This is the front half of the cover on a robot's left shoulder. The origin is the shoulder's centre; x points outward, y backwards, z up along the arm.

It rides on the shoulder yoke, which has M3 threads at z −48.5: one in the face x 43 at y −7, one in the face y −62 at x 20. A motor 80 mm across hangs below on the z axis, from z −52 to −152, and should get some air. The rear half meets yours at y 0. The upper arm's cover starts at z −117 and turns 90° each way about z; more than 64 mm from that axis, its back rises to z −108.

The chest carries a round boss, 94 mm across, on the x axis; it ends 57 mm inward of the centre. Next to it stands the shoulder's bracket, a plate from x −55 to −43 and 54 mm high; it doesn't swing up with the arm, so your cap must pass it. When the arm is raised sideways to 130°, the top of your cap swings onto that boss and must let it in.

Painted, indoors, 100 a year.

The shape is open towards the chest, notched on top and carries screw posts in two directions. A mould would need several slides, too much for 100 a year, so I sinter it in PA12 and paint it.

The shell is 2.2 mm thick, the solid disc on its front 6.5 mm. A notch in its top, 124 mm wide over both halves, starts at z 11. The chest's 94 mm boss enters it with 15 mm to spare on each side when the arm goes up. The side facing the chest is cut away too, so that the cap passes the bracket.

The front carries a raised disc, 116 mm across, in front of the yoke, with 3 mm between them. Below, a faceted band surrounds the hanging motor and ends at z −115.4, just clear of the turning arm cover; it keeps within 60 mm of the z axis, so the cover's higher back passes 4 mm outside it. Seven slanted slots in it let air through to the motor.

Two 10 mm posts reach the yoke's faces, one from the side and one from the front, so the cap is held both ways. The edge stops 0.2 mm short of y 0 for the seam.

The model, in FreeCAD:

```python
"""Shoulder cap front left."""

import math
import FreeCAD as App
import Part
from FreeCAD import Vector

X, Y, Z = Vector(1, 0, 0), Vector(0, 1, 0), Vector(0, 0, 1)
CLEARANCE = 3.4
ROTARY_ACROSS = 80
ROLL_FACE = 50
YAW_BASE_Z = -52
BRACKET_T = 12
MOUNT_RIM = 3
WALL = 2.2
SEAM = 0.4
POST = 10
POST_FLOOR = 2.5
WELL = 6.4
CAP_OUTLINE = [(-52, -80), (66, -80), (69, 22), (44, 49), (0, 52), (-52, 20)]
CAP_HALF = 68
CAP_DISC = 116
ARM_SEAM_Z = -116
CAP_NOTCH_HALF, CAP_NOTCH_Z = 62, 11  # the chest's boss enters it when the arm is raised above the shoulder
BAND = [(30, -53), (53, -30), (53, 30), (30, 53)]


def both_sides(half):
    """A symmetric outline from its half on the side of +u."""
    return half + [(-u, v) for u, v in reversed(half)]


def round_corner(before, corner, after, radius):
    if not radius:
        return (corner,)
    back, on = (before - corner).normalize(), (after - corner).normalize()
    half = back.getAngle(on) / 2
    leg = radius / math.tan(half)
    middle = corner + (back + on).normalize() * (radius / math.sin(half) - radius)
    return corner + back * leg, middle, corner + on * leg


def outline(corners, axis, level, radius=0):
    """A closed wire across the axis: corners in (y, z) for X, in (x, z) for Y, in (x, y) for Z."""
    if axis is X:
        points = [Vector(level, u, v) for u, v in corners]
    elif axis is Y:
        points = [Vector(u, level, v) for u, v in corners]
    else:
        points = [Vector(u, v, level) for u, v in corners]
    bends = [round_corner(points[k - 1], p, points[(k + 1) % len(points)], radius) for k, p in enumerate(points)]
    edges = []
    for bend, following in zip(bends, bends[1:] + bends[:1]):
        if len(bend) == 3:
            edges.append(Part.Arc(*bend).toShape())
        edges.append(Part.LineSegment(bend[-1], following[0]).toShape())
    return Part.Wire(edges)


def prism(corners, axis, start, end, radius=0):
    """Extrudes along X an outline in (y, z), along Y one in (x, z), along Z one in (x, y)."""
    return Part.Face(outline(corners, axis, start, radius)).extrude(axis * (end - start))


def inset(corners, by):
    """The corners of a counterclockwise outline, moved inward."""
    pts = [Vector(u, v, 0) for u, v in corners]
    normals = [Z.cross(b - a).normalize() for a, b in zip(pts, pts[1:] + pts[:1])]
    moved = [p + (normals[k - 1] + normals[k]) * (by / (1 + normals[k - 1].dot(normals[k]))) for k, p in enumerate(pts)]
    return [(m.x, m.y) for m in moved]


MOUNT_R = ROTARY_ACROSS / 2 + MOUNT_RIM
CAP_SCREW_Z = YAW_BASE_Z + 3.5
CAP_FRONT_SEATS = [
    (Vector(MOUNT_R, -7, CAP_SCREW_Z), Vector(1, 0, 0)),
    (Vector(20, -ROLL_FACE - BRACKET_T, CAP_SCREW_Z), Vector(0, -1, 0)),
]


def posts(cap, seats, within, reach=80):
    """Pillars from a cover down to the frame, each with a sunk seat for an M3 button screw."""
    for point, way in seats:
        cap = cap.fuse(Part.makeCylinder(POST / 2, reach, point, way).common(within)).removeSplitter()
    for point, way in seats:
        cap = cap.cut(Part.makeCylinder(CLEARANCE / 2, POST_FLOOR + 1, point - way, way))
        cap = cap.cut(Part.makeCylinder(WELL / 2, reach, point + way * POST_FLOOR, way))
    return cap


def vents(cap, middle, z, count, start, end):
    """A row of slanting slots."""
    for k in range(count):
        x = middle + 7.5 * (k - (count - 1) / 2)
        cap = cap.cut(prism([(x - 3, z - 3.5), (x, z - 3.5), (x + 3, z + 3.5), (x, z + 3.5)], Y, start, end))
    return cap


def cap_loft(wall):
    """The front half of the cap's body, a wall's thickness inside its surface."""
    rows = ((wall - CAP_HALF, 7), (7 + wall / 2 - CAP_HALF, 0), (wall, 0))
    return Part.makeLoft([outline(inset(CAP_OUTLINE, wall + edge), Y, y, 3) for y, edge in rows], True, True)


def cap_shell():
    band = both_sides(BAND)
    shell = cap_loft(0).fuse(prism(band, Z, ARM_SEAM_Z + 0.6, -70, 16)).removeSplitter()
    shell = shell.cut(cap_loft(WALL))
    shell = shell.cut(prism(inset(band, WALL), Z, ARM_SEAM_Z - 1, -69, 14))
    shell = shell.cut(prism([(0, 0), (80, 86), (-90, 86), (-90, -62), (-40, -62)], Y, 3.5 - CAP_HALF, CAP_HALF - 3.5))
    notch = [(-CAP_NOTCH_HALF, CAP_NOTCH_Z), (CAP_NOTCH_HALF, CAP_NOTCH_Z), (CAP_NOTCH_HALF, 90), (-CAP_NOTCH_HALF, 90)]
    shell = shell.cut(prism(notch, X, 0, 90, 16))
    rim = Part.makeCylinder(CAP_DISC / 2, 3, Vector(0, 3 - CAP_HALF, 0), Vector(0, -1, 0))
    rim = rim.fuse(Part.makeCone(CAP_DISC / 2, CAP_DISC / 2 - 6, 3.5, Vector(0, -CAP_HALF, 0), Vector(0, -1, 0)))
    return shell.fuse(rim).removeSplitter()


def cap_body():
    return prism(inset(CAP_OUTLINE, 1), Y, 1 - CAP_HALF, CAP_HALF - 1)


def make_shoulder_cap_front():
    cap = cap_shell()
    cap = cap.cut(Part.makeBox(800, 400, 800, Vector(-400, -SEAM / 2, -400)))
    cap = posts(cap, CAP_FRONT_SEATS, cap_body())
    cap = vents(cap, 0, -98, 7, -60, -45)
    return cap.removeSplitter()


result = make_shoulder_cap_front()
Part.show(result)
```
